This is the right half of a hood that rocks over a toy's chassis and carries the fur of its rump. Positions are (forward,up) in mm from the hinge; depths are from the middle plane.

1. Swing: 12.1° each way on a 4 mm steel pin that ends 38 deep. The chassis flank is 34 deep and is cut away behind the switch.
2. Stop: a slot in that flank, 8.6 wide and 32.4 to 34 deep, centred at (-48,-18), ends the swing 2° later.
3. Left half: 5.2 mm spigots, 1.2 long, for 2.6 mm screws driven from the right, at (-38,21), (-74,19), (-82,-8).
4. A 12 mm square switch at (-25,6), its back 36 deep. Over it a 25 mm cap, its top 45.7 deep, travels 0.9 and must then land on this part.
5. Push on the cap: 70 N for a moment.
6. Room under the fur: 46 deep, 100 behind, 42 above.
7. One per toy, 300,000 a year.

A large, light shell with many fixings calls for an ABS moulding. The wall is 1.6 mm with 1° draft, the flank lies 40 mm from the middle plane, and the outer edges are well rounded under the fur.

The pin runs in a blind 4.2 mm bore, so the two halves trap it. Its boss stops 0.3 mm from the chassis. An 8 mm peg reaches 31 mm deep, right through the wall with the slot.

The push on the cap lands on the flank, with no chassis behind it. Two ribs, 1.9 mm wide, therefore run from the hinge past the switch, and a third runs to the peg. The switch's pocket cuts the first two down to its slotted 1.6 mm floor, so its side walls, 1.4 mm thick, must carry the load across. Whether the ribs and these walls carry 70 N has to be tested on the first mouldings.

A raised ring guards the cap and is flush with it when pressed. The switch sits in a square pocket with slots for its legs. Three hollow posts take the screws and seat the spigots.

The part in build123d (millimetres):

```python
"""Rump right, in side view: x forward, y up, z to the toy's right from the middle plane. The hinge is at (-4, 90)."""

import math
from build123d import *

NECK_X = 46
WAIST_X, WAIST_Z = -4, 90  # hinge of the rump
FUR = 2
PATCH_X = -29
PATCH_Y = 48
PATCH_Z = 96
WALL = 1.6
DRAFT = 1
PILOT_D = 2.15
PASS_D = 2.9
BOSS_D = 5.2
WELL_D = 5.6
SEAT, SPIGOT = 3.2, 1.2  # a screw's seat above the parting; the spigot that locates the two halves
PLAY = 0.1
END_PLAY = 0.3
LEAD_IN = 0.3
MODULE = 0.5
PINION = 12
WHEEL = 42
CENTRES = MODULE * (PINION + WHEEL) / 2
HINGE_D = 4
GEAR_Z, MOTOR_Z, CRANK_X, INPUT_ANGLE = 72.5, 71.5, -40, 60
CRANK_R, ARM, LINK, PIN_D, LINK_THICK, BUSH_LONG = 5, 24, 32, 5, 2.5, 4
BOX_LEFT = 11
CRANK_AT, CRANK_THICK = -(BOX_LEFT + WALL + END_PLAY), 5.5
LINK_AT = CRANK_AT - CRANK_THICK - 0.2


def polar(centre, length, angle):
    return (centre[0] + length * math.cos(math.radians(angle)), centre[1] + length * math.sin(math.radians(angle)))


def heading(a, b):
    return math.degrees(math.atan2(b[1] - a[1], b[0] - a[0]))


def corner(a, b, opposite):
    """The angle between the sides a and b of a triangle."""
    return math.degrees(math.acos((a * a + b * b - opposite * opposite) / (2 * a * b)))


def train(output_x, way):
    """Shafts of one gear train, from its output toward the middle of the gearbox."""
    output, cluster = (output_x, GEAR_Z), (output_x + way * CENTRES, GEAR_Z)
    return dict(output=output, cluster=cluster, input=polar(cluster, CENTRES, 90 - way * (90 - INPUT_ANGLE)), motor=(output_x + way * 34, MOTOR_Z))


TRAINS = {"rump": train(CRANK_X, 1), "head": train(NECK_X, -1)}
WAIST, CRANK = (WAIST_X, WAIST_Z), TRAINS["rump"]["output"]
STROKE = [corner(ARM, math.dist(WAIST, CRANK), LINK + way * CRANK_R) for way in (-1, 1)]  # 24 degrees apart
RUMP_PIN = polar(WAIST, ARM, heading(WAIST, CRANK) - sum(STROKE) / 2)
CHASSIS_HALF = 34
RUMP = [(-98, 30), (22, 30), (22, 113), (-98, 128)]
RUMP_HALF, RUMP_CORNER, RUMP_EDGE = 40, 30, 22
RUMP_CUT = [(-110, 72), (-68, 72), (-59, 62), (-45, 62), (-36, 72), (-26, 72), (2.5, 84), (2.5, 96), (-11, 98), (-16, 112), (-27, 114), (-30, 135), (-110, 135)]
RUMP_SCREWS = [(-42, 111), (-78, 109), (-86, 82)]
HINGE_LONG, POST_TAPER = 76, 16
STOP = (-52, 72)
STOP_D = 8
BUTTON_SIZE = 12
BUTTON_AT = 36
CAP_D = 25
CAP_TRAVEL = 0.9
CAP_TOP = PATCH_Y - FUR - 0.3 - BUTTON_AT


def span(x, y, z):
    return Solid.make_box(x[1] - x[0], y[1] - y[0], z[1] - z[0], Plane((x[0], y[0], z[0])))


def rise(length, angle=DRAFT / 2):
    return abs(length) * math.tan(math.radians(angle))


def turned(profile, at=(0, 0)):
    """A profile of (radius, z) revolved about an upright axis."""
    return Solid.revolve(Face(Wire.make_polygon([(r, 0, z) for r, z in profile])), 360, Axis.Z).moved(Pos(*at))


def rod(d, z0, z1, at=(0, 0)):
    return turned([(0, z0), (d / 2, z0), (d / 2, z1), (0, z1)], at)


def boss(d, tip, root, at=(0, 0), taper=0.6):
    """d across at its tip, with draft toward its root."""
    return turned([(0, tip), (d / 2, tip), (d / 2 + rise(root - tip, taper), root), (0, root)], at)


def bore(d, mouth, end, at=(0, 0), lead=LEAD_IN):
    """A hole with a lead-in at its mouth."""
    way = math.copysign(lead, end - mouth)
    return turned([(0, mouth), (d / 2 + lead, mouth), (d / 2, mouth + way), (d / 2, end), (0, end)], at)


def pilot(mouth, end, at=(0, 0), d=PILOT_D):
    """The cored hole for a tapping screw, with draft."""
    r = d / 2
    return turned([(0, mouth), (r + 0.3, mouth), (r, mouth + math.copysign(0.3, end - mouth)), (r - rise(end - mouth, 0.55), end), (0, end)], at)


def rib(x, y, tip, root):
    """A rib or pad of that size at its tip, with draft toward its root."""
    grow = rise(root - tip, 0.6)
    ends = [Wire.make_polygon([(x[0] - g, y[0] - g, z), (x[1] + g, y[0] - g, z), (x[1] + g, y[1] + g, z), (x[0] - g, y[1] + g, z)]) for g, z in ((0, tip), (grow, root))]
    return Solid.make_loft(ends, ruled=True)


def about(centre, size):
    return (centre - size / 2, centre + size / 2)


def outline(points, radius, inset=0):
    with BuildSketch() as sketch:
        Polygon(*points, align=None)
        fillet(sketch.vertices(), radius)
        if inset:
            offset(amount=-inset)
    return sketch.sketch


def tub(points, radius, depth, edge, inset=0):
    """The body of a half shell, from the parting up; with inset, the room inside it."""
    with BuildPart() as body:
        extrude(outline(points, radius, inset), depth - inset, dir=(0, 0, 1), taper=DRAFT)
        if edge > inset:
            fillet(body.edges().group_by(Axis.Z)[-1], edge - inset)
    return body.part


def trimmer(points, depth):
    """What is kept of a half shell; its cut edges have draft."""
    with BuildPart() as kept:
        extrude(outline(points, 3).moved(Pos(0, 0, -2)), depth + 9, dir=(0, 0, 1), taper=0.6)
    return kept.part


def screw_post(side, at, depth):
    """A hollow post of a half shell. The screw goes in through the post of side 1, and clamps the spigot of the other on its seat."""
    r = WELL_D / 2 + 1.3
    tip = [(0, 0), (r, 0)] if side > 0 else [(0, -SPIGOT), (BOSS_D / 2, -SPIGOT), (BOSS_D / 2, 0), (r - 1, 0), (r - 1 + rise(5, 1), 5), (r, 6)]
    return turned([*tip, (r + rise(depth, 0.6), depth), (0, depth)], at)


def screw_well(side, at, depth):
    return boss(WELL_D, SEAT if side > 0 else 7.5, depth + 1, at)


def screw_holes(side, at):
    return [rod(PASS_D, 0, SEAT, at), bore(BOSS_D + PLAY, 0, SPIGOT, at)] if side > 0 else [pilot(-SPIGOT, 7.5, at)]


def rump_body(inset=0):
    return tub(RUMP, RUMP_CORNER, RUMP_HALF, RUMP_EDGE, inset)


def rump_pockets(side):
    """What is cored from outside: the screws' wells, the stop peg, and the button's seat or the link's post."""
    wells = [*(screw_well(side, at, RUMP_HALF) for at in RUMP_SCREWS), boss(STOP_D - 3, CHASSIS_HALF - 1.5, RUMP_HALF, STOP), boss(STOP_D + 2, CHASSIS_HALF + 2.2, RUMP_HALF + 1, STOP)]
    if side > 0:
        return [*wells, rib(about(PATCH_X, BUTTON_SIZE + 1.2), about(PATCH_Z, BUTTON_SIZE + 0.2), BUTTON_AT, RUMP_HALF + 1)]
    return [*wells, boss(5, LINK_THICK - LINK_AT + 2.5, RUMP_HALF + 1, RUMP_PIN, POST_TAPER) - boss(4.8, LINK_THICK - LINK_AT + 8, 0, RUMP_PIN)]


def rump_ribs():
    """They carry a thumb's force from the button to the hinge, and from there to the stop peg."""
    runs = [((PATCH_X, PATCH_Z), 44, 2.9), ((PATCH_X, PATCH_Z), 44, -2.9), (STOP, math.dist(WAIST, STOP), 2.7)]
    return [Pos(*WAIST) * Rot(0, 0, heading(WAIST, to)) * rib((0, long), about(aside, 1.9), CHASSIS_HALF + 2 * END_PLAY, RUMP_HALF) for to, long, aside in runs]


side = 1

inner, shoulder, tip = [screw_post(side, at, RUMP_HALF) for at in RUMP_SCREWS] + rump_ribs(), LINK_THICK - LINK_AT + 0.2, CHASSIS_HALF - 3
guard = BUTTON_AT + CAP_TOP - CAP_TRAVEL
if side > 0:
    inner.append(rib(about(PATCH_X, BUTTON_SIZE + 4), about(PATCH_Z, BUTTON_SIZE + 3), BUTTON_AT - WALL, RUMP_HALF))
else:
    inner.append(boss(7.4, shoulder, RUMP_HALF, RUMP_PIN, POST_TAPER))
with BuildPart() as half:
    add(rump_body())
    if side > 0:
        add(turned([(CAP_D / 2 + 0.3, 30), (CAP_D / 2 + 2, 30), (CAP_D / 2 + 1.8, guard), (CAP_D / 2 + 0.5, guard)], (PATCH_X, PATCH_Z)))
        add(rib(about(PATCH_X, 1.4), (PATCH_Z + CAP_D / 2 - 2.5, PATCH_Z + CAP_D / 2 + 1), RUMP_HALF, 30))  # the cap lands on it where the flank curves away
    add(rump_body(WALL), mode=Mode.SUBTRACT)
    add([piece & rump_body(WALL / 2).fuse(span((-95, 0), (70, 120), (-2, 0))) for piece in inner])
    add(trimmer(RUMP_CUT, RUMP_HALF), mode=Mode.INTERSECT)
    add([boss(HINGE_D + 4, CHASSIS_HALF + END_PLAY, RUMP_HALF - 1, WAIST), boss(STOP_D + 5, CHASSIS_HALF + 2 * END_PLAY, RUMP_HALF - 1, STOP)])
    add(turned([(0, tip), (STOP_D / 2 - 0.5, tip), (STOP_D / 2 - 0.03, tip + 0.5), (STOP_D / 2 + 0.02, CHASSIS_HALF + 1), (0, CHASSIS_HALF + 1)], STOP))
    add(rump_pockets(side), mode=Mode.SUBTRACT)
    add([hole for at in RUMP_SCREWS for hole in screw_holes(side, at)], mode=Mode.SUBTRACT)
    add(bore(HINGE_D + 2 * PLAY, CHASSIS_HALF + END_PLAY, HINGE_LONG / 2 + END_PLAY, WAIST), mode=Mode.SUBTRACT)
    if side > 0:
        add([span(about(x, 2), about(PATCH_Z, 8), (BUTTON_AT - WALL, BUTTON_AT)) for x in about(PATCH_X, BUTTON_SIZE - 0.8)], mode=Mode.SUBTRACT)
    else:
        seat = BUSH_LONG - LINK_AT - 0.2
        add([rod(PIN_D + PLAY / 2, shoulder, seat, RUMP_PIN), pilot(seat, shoulder + 8.2, RUMP_PIN)], mode=Mode.SUBTRACT)
        mirror(about=Plane.XY, mode=Mode.REPLACE)

result = half.part
```
